This rod is the strength member of a 110 kV line insulator. It carries the conductor's pull between two steel end fittings and must not conduct.

- Datum: the mouth of the lower fitting. The upper fitting's mouth is 1,033 mm above it, and the two bores face each other.
- Each bore is 18 H7 to a depth of 74.21 mm. There it steps down to 17.5 mm, and it keeps that width to a depth of 75 mm. The rod must come to rest on both steps.
- Pull: 120 kN without parting, 60 kN in service. It enters along the bore walls at each end, where the fitting is crimped on the rod from 18 to 70 mm inside its mouth. The crimp leaves the rod squeezed at 245 to 285 MPa.
- Rubber is bonded round the length between the fittings.
- Moisture that gets past a seal can turn acid and attack the rod.
- The shop's lathe cannot take this length.
- 50,000 a year.

The pull runs one way only, so all the fibres should too. I take pultruded glass-epoxy bar with acid-resistant ECR glass, ground to 17.92 mm. That slides into an 18 H7 bore with 0.08 mm of play, which the crimp then closes. At 120 kN the rod carries 120,000 / 252 = 476 MPa, and such bar holds over 1,000 MPa lengthwise.

Over the 52 mm of crimp, 120 kN makes a shear of 120,000 / (π × 17.92 × 52) = 41 MPa. The pull also thins the rod. With a stiffness of 45 GPa and a Poisson's ratio of 0.28, that is 0.28 × 476 / 45,000 × 17.92 = 0.05 mm at the crimp's outer end and nothing at its inner end. The crimp squeezes the rod by 0.26 mm, so a tenth of the grip goes and the lowest squeeze, 245 MPa, falls to about 220 on average. It then takes a friction of 41 / 220 = 0.19 to hold 120 kN; I count on 0.2, which holds about 129 kN.

The shape stays a plain cylinder. A thread, groove or cross hole would cut fibres just where the load enters.

Bar is sawn to 1,183 mm, which puts each end 75 mm inside its fitting. Both ends get a chamfer of 1 mm, milled because the lathe is too short. The chamfer also locates the rod: at 74.21 mm deep it has narrowed to 17.5 mm, so it rests on the edge of the step.

The model, in build123d:

```python
"""Core rod. z runs up from its lower end, which lies 75 mm below the lower fitting's mouth."""

from math import sqrt
from build123d import *

SECTION = 1240  # from the ball's shoulder to the socket's seat
ROD_D, ROD_IN, ROD_CHAMFER = 17.92, 75, 1  # bar ground to +-0.02; its chamfer seats on the step at the bore's bottom
BALL_D = 32.2
CROWN_R, SEAT_R, RIM_R = 50, 23, 3
BALL_LENGTH = 113
RIM_AT = BALL_D / 2 - RIM_R
CROWN_H = CROWN_R - sqrt((CROWN_R - RIM_R) ** 2 - RIM_AT**2)
BALL_H = CROWN_H + SEAT_R - sqrt((SEAT_R - RIM_R) ** 2 - RIM_AT**2)
SOCKET_BARREL = 77
FLOOR_T = 8
ROOM_H = 22
FLOOR = SOCKET_BARREL + FLOOR_T
FREE_ROD = round(SECTION + BALL_H - BALL_LENGTH - FLOOR - ROOM_H)  # mouth to mouth
ROD_LENGTH = FREE_ROD + 2 * ROD_IN

with BuildPart() as rod:
    with BuildSketch():
        Circle(ROD_D / 2)
    extrude(amount=ROD_LENGTH)
    chamfer(rod.edges().filter_by(GeomType.CIRCLE), ROD_CHAMFER)

result = rod.part
```
